It closes the grease chamber on the outer side of a robot's wrist, where it gets splashed and knocked.

Coordinates (across, up) are in mm from the tilting axis:
- The housing's flat face is rounded below at radius 46, is 104 wide at height 70, and narrows through (±43, 101) and (±22, 120) to its top at 125.
- Eight M4 threads: (±26, −26), (±39, 22), (±41, 70), (±27, 108).
- A gasket, 0.85 mm thick when squeezed, lies between.
- Behind it three gears of 48 mm turn at heights 0, 45 and 90, 1 mm below the housing's face.
- Grease must be filled at one end of the chamber and air let out at the other, through M6 plugs with 5 mm of thread.
- Keep it light, as it moves with the tool.
- 400 a year.

The gears run only 1.85 mm behind the cover, so its inner face must be flat, with nothing standing through it. That sets the thickness: in a 5 mm plate the M6 plugs engage on five full threads and end flush inside.

Aluminium 6061-T6 keeps it light and holds a thread. At 5 mm it is stiff enough to press the gasket between screws that stand at most 54 mm apart.

The outline follows the housing's face, so no edge stands out to catch. It is cut by laser together with the eight 4.5 mm holes. The two M6 threads, at heights −18 and 108 on the middle line, are drilled and tapped in a jig. They lie at opposite ends of the chamber, so grease pushed in at one drives the air out at the other. Tumbling takes the sharp edges off.

The part in FreeCAD (millimetres):

```python
"""Gear cover."""

import math
import FreeCAD as App
import Part
from FreeCAD import Vector

CLEAR = {3: 3.4, 4: 4.5, 5: 5.5, 6: 6.6, 8: 9, 10: 11, 12: 13.5, 20: 22}


def polar(r, angle):
    return r * math.cos(math.radians(angle)), r * math.sin(math.radians(angle))


CHEEK_SCREWS = ((-26, -26), (26, -26), (-39, 22), (39, 22), (-41, 70), (41, 70), (-27, 108), (27, 108))
GEAR_COVER = 5
HEAD_R = 52
HEAD_UNDER = 70
COVER_PLUGS = ((0, -18), (0, 108))


def arc(start, middle, end):
    return Part.Arc(Vector(*start), Vector(*middle), Vector(*end)).toShape()


def line(start, end):
    return Part.makeLine(Vector(*start), Vector(*end))


def cheek_plan():
    left, right = polar(46, 185), polar(46, -5)
    return Part.Face(Part.Wire([
        arc(left, (0, -46), right),
        line(right, (HEAD_R, HEAD_UNDER)),
        arc((HEAD_R, HEAD_UNDER), (43, 101), (22, 120)),
        arc((22, 120), (0, 125), (-22, 120)),
        arc((-22, 120), (-43, 101), (-HEAD_R, HEAD_UNDER)),
        line((-HEAD_R, HEAD_UNDER), left),
    ]))


def plate(plan, thickness, *holes):
    """A flat piece on z = 0; holes are pairs of diameter and spots."""
    piece = plan.extrude(Vector(0, 0, thickness))
    drills = [Part.makeCylinder(d / 2, thickness + 2, Vector(x, y, -1)) for d, spots in holes for x, y in spots]
    return piece.cut(drills)


result = plate(cheek_plan(), GEAR_COVER, (CLEAR[4], CHEEK_SCREWS), (6, COVER_PLUGS))
Part.show(result)
```
